This hollow shaft carries the roll drive along a robot's forearm, from a belt wheel to a reducer. Take zero at the rear face of its support bearing, a 25 × 37 × 7 mm ball bearing, with the reducer in the positive direction. The belt wheel occupies −13 to 0, with a 25 mm bore and a 3 mm keyway, and bears on the bearing's inner ring. Past the bearing the shaft passes a 33 mm hole. At the far end a hub with a 20.04 mm nose is pressed in from 416.5 to 439.5, where its flange begins. Another shaft, 16 mm thick, turns inside on a bronze bush of 20 mm outside diameter, from 398.5 to 414.5. Torque peaks at 1 N m, at up to 2,860 rpm. Make 400 a year.

Another shaft runs inside, so this one starts as tube: drawn C45, 27 mm outside and 19 mm inside, cut to 456 mm. Only the ends are turned, which saves boring a long bar. The inner shaft has 1.5 mm of air all round.

At the rear the outside drops to 25 mm for wheel and bearing. The shoulder at 7 mm stops the bearing, and a circlip groove at −13 holds wheel and bearing against it. This shoulder sets the tube's outside: the bearing's rounded corner may take up to 0.6 mm, and the bearing asks for a shoulder of at least 27 mm diameter. A 26 mm tube would give one only 0.5 mm high, which is too low. At 27 mm it stands 1 mm high, and the tube still has 3 mm all round in the 33 mm hole. At the front the bore opens to 20 mm from 398.5 onward, so bush and hub share one seat. The hub's 0.04 mm of interference carries the torque there.

Torsion is slight: 1 N m gives 0.3 MPa in the plain tube. The thin place is the keyway, sunk 1.8 mm, with 1.2 mm of wall beneath it. The key presses with 80 N on about 8 mm², or 10 MPa, so the wall can stay.

The model, in CadQuery:

```python
"""Hollow shaft of the roll drive. z runs toward the reducer; the support bearing's rear face is at z = -45."""

import cadquery as cq

NECK_END = 465
LARGE_KEY = (3, 10, 1.8)  # width, length, sunk: DIN 6885 A, square


def key_plane(d, z, sunk):
    """The floor of a keyway on the +x side of a shaft along z."""
    return cq.Plane((d / 2 - sunk, 0, z), (0, 0, 1), (1, 0, 0))


A4_INPUT_END = -55.5
RIB_FACE = -45
EDGE = 0.3  # broken edge on turned pieces

A4_FACE = NECK_END - 1
HUB_SEAT, HUB_NOSE = A4_FACE + A4_INPUT_END, 20
HUB_SHOULDER = HUB_SEAT - 14
HUB_TIP = HUB_SEAT - 37
A4_TEETH = -58
CIRCLIP = (25, 23.9, 1.3)  # shaft, groove, width: DIN 471
TUBE_BUSH = (16, HUB_NOSE, 16)
TUBE_BUSH_SEAT = HUB_TIP - TUBE_BUSH[2] - 2

SHAFT_END = A4_TEETH - 3.5
COLLAR = RIB_FACE + 7
SEAT_R, TUBE_R = 25 / 2, 27 / 2
BORE_R, NOSE_R = 19 / 2, HUB_NOSE / 2

shaft = (
    cq.Workplane("XZ")
    .polyline([
        (SEAT_R - EDGE, SHAFT_END),
        (SEAT_R, SHAFT_END + EDGE),
        (SEAT_R, COLLAR),
        (TUBE_R - EDGE, COLLAR),
        (TUBE_R, COLLAR + EDGE),
        (TUBE_R, HUB_SHOULDER - EDGE),
        (TUBE_R - EDGE, HUB_SHOULDER),
        (NOSE_R + EDGE, HUB_SHOULDER),
        (NOSE_R, HUB_SHOULDER - EDGE),
        (NOSE_R, TUBE_BUSH_SEAT),
        (BORE_R, TUBE_BUSH_SEAT),
        (BORE_R, SHAFT_END + EDGE),
        (BORE_R + EDGE, SHAFT_END),
    ])
    .close()
    .revolve(360, (0, 0), (0, 1))
)

key_width, key_length, key_sunk = LARGE_KEY
keyway = (
    cq.Workplane(key_plane(2 * SEAT_R, A4_TEETH + 6.5, key_sunk))
    .slot2D(key_length, key_width)
    .extrude(key_width)
)

clip_shaft, clip_groove, clip_width = CIRCLIP
circlip_groove = (
    cq.Workplane("XY", origin=(0, 0, A4_TEETH - clip_width))
    .circle((clip_shaft + 1) / 2)
    .circle(clip_groove / 2)
    .extrude(clip_width)
)

result = shaft.cut(keyway).cut(circlip_groove)
```
